A brass gear wheel turns a ten-turn potentiometer through this hub, which must slip before the potentiometer's stops are harmed. They bear 0.48 N m, and the potentiometer's drag is 0.006 N m. Measured from the end of its 6 mm shaft, a flat runs for 7 mm, the wheel lies from 6 to 8.5 mm, and the potentiometer's threaded neck starts at 12 mm. The wheel has a 10 mm bore. A disc spring, 18.8 x 10.2 mm, gives 24 N when pressed to 0.5 mm, and a DIN 6799 size 8 clip, 16 mm across, is to hand. One is fitted in each of 400 actuators a year.

The slip torque should sit well between drag and damage. Fitted with its bore on the collar, the spring slips there, at a radius of 5.1 mm; the clip grips the wheel at a mean of 6.5 mm. With dry friction of 0.2, 24 N gives 24 x 0.2 x 11.6 = 56 N mm, about 0.06 N m. That is ten times the drag and an eighth of what the stops bear.

The hub's lengths produce that force without adjustment. From the 15 mm collar's face to the clip groove is 3 mm: 2.5 mm of wheel and 0.5 mm of spring. The wheel turns on a 9.96 mm seat.

The collar is 6.5 mm long and holds an M3 set screw that bears on the shaft's flat. The hub starts 1 mm beyond the shaft's end and is 12.5 mm long, so it stops 0.5 mm short of the neck. All diameters are turned from stainless bar, which needs no plating on the sliding seat.

The part in OpenSCAD (millimetres):

```openscad
// Slip hub. A disc spring presses the wheel against a clip with 24 N: it slips at 0.06 N m, ten times the potentiometer's drag and an eighth of what its stops bear.

$fn = 96;

SMALL_EDGE = 0.3;
CLIP_GROOVE_D = 8;
CLIP_GROOVE = 1.05;
HUB_D = 15;
HUB_COLLAR = 6.5;
HUB_SEAT_D = 9.96;
HUB_L = 12.5;
SET_SCREW_AT = 3;
WHEEL_W = 2.5;
SPRING_FITTED = 0.5;
HUB_GROOVE = HUB_COLLAR + SPRING_FITTED + WHEEL_W;
POT_SHAFT_D = 6;
eps = 0.01;


// A solid revolved about z, from the corners (diameter, z) of its half section.
module revolved(points) {
    rotate_extrude()
        polygon([for (p = points) [p[0] / 2, p[1]]]);
}


// A place whose z points outward, along x turned so far about the axis.
module radial(r, z, turn = 0) {
    rotate([0, 0, turn])
        translate([r, 0, z])
            rotate([0, 90, 0])
                children();
}


module hub() {
    difference() {
        revolved([
            [POT_SHAFT_D + 2 * SMALL_EDGE, 0],
            [HUB_D - 2 * SMALL_EDGE, 0],
            [HUB_D, SMALL_EDGE],
            [HUB_D, HUB_COLLAR],
            [HUB_SEAT_D, HUB_COLLAR],
            [HUB_SEAT_D, HUB_GROOVE],
            [CLIP_GROOVE_D, HUB_GROOVE],
            [CLIP_GROOVE_D, HUB_GROOVE + CLIP_GROOVE],
            [HUB_SEAT_D, HUB_GROOVE + CLIP_GROOVE],
            [HUB_SEAT_D, HUB_L - SMALL_EDGE],
            [HUB_SEAT_D - 2 * SMALL_EDGE, HUB_L],
            [POT_SHAFT_D + 2 * SMALL_EDGE, HUB_L],
            [POT_SHAFT_D, HUB_L - SMALL_EDGE],
            [POT_SHAFT_D, SMALL_EDGE]
        ]);
        radial(0, SET_SCREW_AT)
            cylinder(h = HUB_D / 2 + eps, d = 3);
    }
}

hub();
```
